This is the pressure body of a double-acting hydraulic cylinder, 1,500 a year. Positions count from its open mouth.

- Piston: runs in a 50 mm bore. Its seal, 51.2 mm across when free, enters through the mouth and works from 53 to 147.2 mm. Closed, the piston's rear face is at 163 mm.
- Gland: M56 × 1.5, seated at 15 mm. Its O-ring lies from 19.5 to 24.1 mm; a 43 mm neck runs from 27.5 to 37 mm.
- Base cap: a 49.9 mm spigot enters from the far end, from 192 back to 185 mm. Outside the joint the cap tapers at 30 degrees from 63 to 51 mm.
- Two port bosses on one side, at 32 and 164 mm, with 15.25 mm cores. Each feeds 12 l/min to its end of the bore.
- Pressure 172 bar, proof 258 bar; the gland pulls outward with 33.8 kN.
- Side plates stand 75 mm apart. Outdoor use.

The barrel has to hold pressure, accept welds and give a seal a smooth bore. I turn it from S355 tube, 63 mm outside, and hone it.

The thread relief is the smallest section that carries the gland's pull: 3.3 mm of wall, 619 mm², so 33.8 kN gives 55 MPa. Hoop stress reaches 89 MPa at the bore's undercut, away from the oil hole's edge.

Both oil holes are 7 mm. The front one is at 32 mm, beside the gland's neck. The rear one is at 166.5 mm, so its edge just clears the closed piston while staying inside the boss's core.

The piston seal crosses the front hole at assembly. An undercut to 51.8 mm, with 20 degree ramps, keeps the seal off the hole's edge. The same slope leads seals in from the gland's seat.

The base end is bevelled at 30 degrees down to 51 mm. With the cap's taper this makes a 60 degree vee for a weld through the wall.

The model, in CadQuery:

```python
"""Barrel."""

import math
import cadquery as cq

BORE = 50
STROKE = 90
EDGE = 0.5  # broken edges
LEAD = math.tan(math.radians(20))  # slope of the lead-ins that seals pass
BEVEL = math.tan(math.radians(30))  # slope of the weld bevels, which leave the torch 60 degrees
BARREL_D, BARREL_L, MOUTH_CHAMFER = 63, 192, 0.4
ROOT_D = 51
BEVEL_DEEP = (BARREL_D - ROOT_D) / 2
BEVEL_W = BEVEL_DEEP * BEVEL
SEAL_LEAD = 2.5  # length of the lead-ins of bore and rod, ISO 5597
LEAD_D = BORE + 2 * SEAL_LEAD * LEAD
GLAND_THREAD = 56
SEAT_AT, RELIEF_W, RELIEF_D = 15, 3, 56.4  # the gland's seat, and the thread relief before it
PORTS_AT = (32, 164)
OIL_HOLE = 7
UNDERCUT_W = OIL_HOLE + 1  # the bore is relieved at the front hole, so the piston seal goes in clear of its edge
SEAL_GROOVE = 8
ROD_BAND_W = 15
LAND = 2
ROD_SEAL_AT = 10
ROD_BAND_AT = ROD_SEAL_AT + SEAL_GROOVE + LAND
GLAND_L = ROD_BAND_AT + ROD_BAND_W + LAND
PISTON_L = 36
PISTON_AT = GLAND_L + STROKE
OIL_HOLES_AT = (PORTS_AT[0], PISTON_AT + PISTON_L + OIL_HOLE / 2)  # the rear one lies just behind the piston

flat, ramp = UNDERCUT_W / 2, UNDERCUT_W / 2 + SEAL_LEAD

# half section, as (radius, height)
profile = [
    (GLAND_THREAD / 2 + MOUTH_CHAMFER, 0),
    (GLAND_THREAD / 2, MOUTH_CHAMFER),
    (GLAND_THREAD / 2, SEAT_AT - RELIEF_W),
    (RELIEF_D / 2, SEAT_AT - RELIEF_W),
    (RELIEF_D / 2, SEAT_AT),
    (LEAD_D / 2, SEAT_AT),
    (BORE / 2, SEAT_AT + SEAL_LEAD),
    (BORE / 2, OIL_HOLES_AT[0] - ramp),
    (LEAD_D / 2, OIL_HOLES_AT[0] - flat),
    (LEAD_D / 2, OIL_HOLES_AT[0] + flat),
    (BORE / 2, OIL_HOLES_AT[0] + ramp),
    (BORE / 2, BARREL_L),
    (BARREL_D / 2 - BEVEL_DEEP, BARREL_L),
    (BARREL_D / 2, BARREL_L - BEVEL_W),
    (BARREL_D / 2, EDGE),
    (BARREL_D / 2 - EDGE, 0),
]
barrel = cq.Workplane("XZ").polyline(profile).close().revolve(360, (0, 0, 0), (0, 1, 0))

# oil holes, through the +Y wall only
oil_holes = (
    cq.Workplane("XZ")
    .pushPoints([(0, at) for at in OIL_HOLES_AT])
    .circle(OIL_HOLE / 2)
    .extrude(-BARREL_D)
)

result = barrel.cut(oil_holes)
```
